Each of a pool robot's two rollers is a PVC tube, 50 mm across and 322 mm long, and needs a scrubbing cover that is also its tyre. It rolls at 47 rpm on tile, liner or concrete with a working radius of 45 mm, over 300 mm of the tube's length, and must pass on the drive's rated 4 N m without slipping. Chlorinated water, sun and grit are constant, and the two rollers carry the robot's 9.4 kg when that stands on the poolside. Yearly need: 40,000.

A soft, grippy sleeve with blades does both jobs. I mould it in TPE, with four slides round a plain core; the blades that lie aslant to a slide bend out of it.

The sleeve's wall is 5.5 mm and its bore 49 mm, so it is stretched 2% over the tube. Even at a modulus of only 5 MPa it presses with 5 x 0.02 x 5.5/25 = 0.022 MPa. Over 47,000 mm2, with friction of 0.3 and a 25 mm radius, that holds nearly 8 N m, so it needs no glue.

Twelve blades reach 45 mm and thin from about 2 mm to 1.3 mm. Slits every 25 mm, staggered from blade to blade, let short lengths follow an uneven floor. Between two blades the roller dips by 45 x (1 - cos 15°) = 1.5 mm. Rows of small crosswise fins stand there, 43 mm in radius: they end just short of the floor and help to carry once the blades bend.

The model, in CadQuery:

```python
"""Brush. Split blades alternate with rows of small fins."""

import cadquery as cq

DRAFT = 1
BRUSH_L, BLADE_R, FIN_R, MAT, ROWS, FINS = 300, 45, 43, 5, 12, 24
TUBE_D = 50

mat, step = TUBE_D / 2 + MAT, BRUSH_L / FINS
blades = []
for stagger in (0, 1):
    slits = (
        cq.Workplane("XY")
        .pushPoints([(BLADE_R, 0, k * step - BRUSH_L / 2) for k in range(2 + stagger, FINS - 1, 2)])
        .box(20, 4, 1.1)
    )
    blade = (
        cq.Workplane("XY", origin=(0, 0, -BRUSH_L / 2))
        .polyline([(mat - 1, -1.05), (BLADE_R, -0.65), (BLADE_R, 0.65), (mat - 1, 1.05)])
        .close()
        .extrude(BRUSH_L)
        .cut(slits)
    )
    blades.append(blade)

fin = cq.Workplane("YZ", origin=(mat - 1, 0, 0)).rect(8.4, 1.9).extrude(FIN_R - mat + 1, taper=DRAFT)
fin_row = cq.Workplane("XY").newObject(
    [fin.val().translate(cq.Vector(0, 0, (k + 0.5) * step - BRUSH_L / 2)) for k in range(FINS)]
)

brush = cq.Workplane("XY").cylinder(BRUSH_L, mat)
for k in range(ROWS):
    brush = brush.union(blades[k % 2].rotate((0, 0, 0), (0, 0, 1), k * 360 / ROWS))
for k in range(ROWS):
    brush = brush.union(fin_row.rotate((0, 0, 0), (0, 0, 1), (k + 0.5) * 360 / ROWS))
brush = brush.cut(cq.Workplane("XY").cylinder(BRUSH_L, 0.98 * TUBE_D / 2))  # stretched over its tube

result = brush
```
